An extension spring balances the vertical slide of a robot's head. We need the fixed point for its upper hook, 400 a year.

The head plate is 8 mm thick with an M4 thread right through; take its front face at the thread as datum. The spring hangs straight down with its axis 23 mm in front of that face. It is 11 mm across, wound from 1.2 mm wire, and pulls with up to 30 N. The slide travels 100 mm, so the hook rocks slightly and must not walk off. A sheet cover closes the head about 47 mm in front of the plate. A motor pulley turns close behind the spring, with its axis 33 mm lower than the thread and its front 13.2 mm from the plate. The fixed point has to be tightened from the side, since the slide's parts hang close by.

A round stud with a groove does the whole job, and it comes off a lathe from free-cutting bar in one go, apart from two milled flats. Zinc plating is enough indoors.

The groove is 4 mm in diameter and 9 mm long, and starts 20.5 mm from the plate. Only the hook's 1.2 mm wire lies in it, so the hook can shift. The spring's back is only 23 - 5.5 - 13.2 = 4.3 mm from the motor pulley. A 13 mm groove centred on the spring's axis would let the hook go (13 - 1.2) / 2 = 5.9 mm that way, and the spring would rub. This one leaves it 23 - 20.5 - 0.6 = 1.9 mm, so 2.4 mm stay free. Outward the hook can still go 5.9 mm, where the spring is clear of the cover. A 7 mm collar, 3 mm long, closes the groove's end, and the post stops 32.5 mm from the plate, well inside the cover.

Shank and collar reach over the spring's coils, so its hook has to be a full loop. That is 11 - 2 x 1.2 = 8.6 mm wide inside, and hangs the first coil 8.6 - 2 - 3.5 = 3.1 mm below them.

With the hook at the groove's outer end, the pull gives 30 x 9 / 6.3 = 43 MPa at its inner end. The critical place is the 3 mm undercut behind the thread, which must not carry the bending. The 7 mm shoulder takes it as long as it stays pressed to the plate. On a seat 7 mm across round a 4 mm hole, that needs 8 x 30 x 29.5 x 7 / (7² + 4²) = 760 N of preload, which an M4 thread easily gives: it is about 110 MPa in the undercut.

To reach that preload, two flats 6 mm apart take a spanner from the side. The thread is 7 mm long and ends inside the plate.

CAD program (FreeCAD, mm):

```python
"""Spring post, drawn upright: z = 0 is the plate's front face, and z points forward, away from the plate."""

import FreeCAD as App
import Part
from FreeCAD import Vector

PLATE_T = 8
SPRING_AT = (-37, -31)
SPRING_D = 11
POST_NECK = 4
SIDES = (-1, 1)


def block(x, y, z):
    """A box between two limits on each axis."""
    return Part.makeBox(abs(x[1] - x[0]), abs(y[1] - y[0]), abs(z[1] - z[0]), Vector(min(x), min(y), min(z)))


def across(size, about=0):
    return about - size / 2, about + size / 2


def turned(*points):
    """The half section of a turned piece, from (diameter, z) pairs."""
    corners = [Vector(d / 2, 0, z) for d, z in points]
    return Part.Face(Part.makePolygon(corners + corners[:1]))


POST_L, POST_D, POST_THREAD, POST_FLATS = -SPRING_AT[1] - PLATE_T, 7, 7, (6, (5, 12))


def spring_post_profile():
    low, high = POST_L - 2.5, POST_L + SPRING_D / 2 + 1  # short toward the plate, to keep the spring off the motor pulley
    return [(0, -POST_THREAD), (3, -POST_THREAD), (4, 0.5 - POST_THREAD), (4, -1.6), (3, -1.6), (3, 0), (POST_D, 0), (POST_D, low),
            (POST_NECK, low), (POST_NECK, high), (POST_D, high), (POST_D, high + 2.5), (POST_D - 1, high + 3), (0, high + 3)]


post = turned(*spring_post_profile()).revolve(Vector(0, 0, 0), Vector(0, 0, 1), 360)
for side in SIDES:  # spanner flats
    post = post.cut(block((side * POST_FLATS[0] / 2, side * POST_D), across(POST_D), POST_FLATS[1]))

result = post.removeSplitter()
Part.show(result)
```
